You're designing the back plate for a tablet on a delivery robot's mast, 200 a year. Zero is the middle of the mast on the plate's underside; y runs up the plate's 47° slope.

- Two aluminium tubes, 30 × 30 × 2 mm, meet the underside at x = ±35. Cut at the slope, each covers 30 × 44 mm. They are welded on.
- The tablet is 216 × 126 × 10 mm, its lower edge at y = −47. It rests on 2 mm pads.
- Three clips of 2 mm sheet are welded to the edges: one 78 mm wide under the tablet, and one 38 mm wide at each side, centred at y = 52. The side clips leave the tablet 0.6 mm of play at each side.
- A flat cable, 8 × 0.5 mm, passes from behind the tablet into the tube at x = −35.

A horizontal push of 200 N may land at x = 100.

Everything meets this plate at its edges or flat on its faces, so it needs no bends. It is a laser-cut blank of 5052-H32, which welds well to the tubes and clips.

It measures 221.2 × 120 mm, from y = −49 to 71. The width is the tablet, its play and the two side clips. The tablet's top edge stands 8 mm above the plate.

The thickness is 4 mm. Of the 200 N push, 146 N acts square to the plate, 50 mm out from the tube's side: 7.3 N m. If only the 44 mm beside the tube resists, that is 62 MPa; over the full height it is 23.

Notches 2 mm deep place the clips for welding without a jig. The lower one is 0.6 mm longer than its clip. The side ones are open at the plate's top edge, and each side clip is set flush with that edge. The cable passes through an 18 mm hole over the tube's bore, opened to 20 mm on top so that no sharp edge rubs it.

CAD program (OpenSCAD, mm):

```openscad
// Cradle.

$fn = 96;

ALU_T = 2;
TILT = 47;
POST_X = 35;
TABLET = [216, 126, 10];
CRADLE_LOW = -49;
CRADLE_HIGH = 71;
LOW_CLIP_W = 78;
SIDE_CLIP_W = 38;
CRADLE_T = 4;
TABLET_PLAY = 0.6;
TABLET_PAD = 2;
RIBBON_HOLE = [18, 20];
CRADLE_HALF = TABLET[0] / 2 + TABLET_PLAY + ALU_T;
// position, angle, width
CLIPS = [
    [[0, CRADLE_LOW], -90, LOW_CLIP_W],
    for (side = [1, -1])
        [[side * CRADLE_HALF, CRADLE_HIGH - SIDE_CLIP_W / 2], 90 - 90 * side, SIDE_CLIP_W]
];
RIBBON_Z = CRADLE_T + TABLET_PAD / 2;
RIBBON_Y = RIBBON_Z * tan(TILT);  // over the middle of the post
eps = 0.01;

module outline() {
    difference() {
        translate([0, (CRADLE_LOW + CRADLE_HIGH) / 2])
            offset(r = 2) offset(delta = -2)
                square([2 * CRADLE_HALF, CRADLE_HIGH - CRADLE_LOW], center = true);
        for (clip = CLIPS)  // notches place the clips for welding
            translate(clip[0]) rotate(clip[1])
                square([2 * ALU_T, clip[2] + 0.6], center = true);
    }
}

// 90 degree countersink, its top at z = 0
module ribbon_hole() {
    r = RIBBON_HOLE[0] / 2;
    sink_r = RIBBON_HOLE[1] / 2;
    sink = sink_r - r;
    translate([0, 0, -CRADLE_T - eps])
        cylinder(h = CRADLE_T + 2 * eps, r = r);
    translate([0, 0, -sink])
        cylinder(h = sink + eps, r1 = r, r2 = sink_r + eps);
}

difference() {
    linear_extrude(CRADLE_T) outline();
    translate([-POST_X, RIBBON_Y / 2, CRADLE_T])  // the tablet's ribbon goes down the post
        ribbon_hole();
}
```
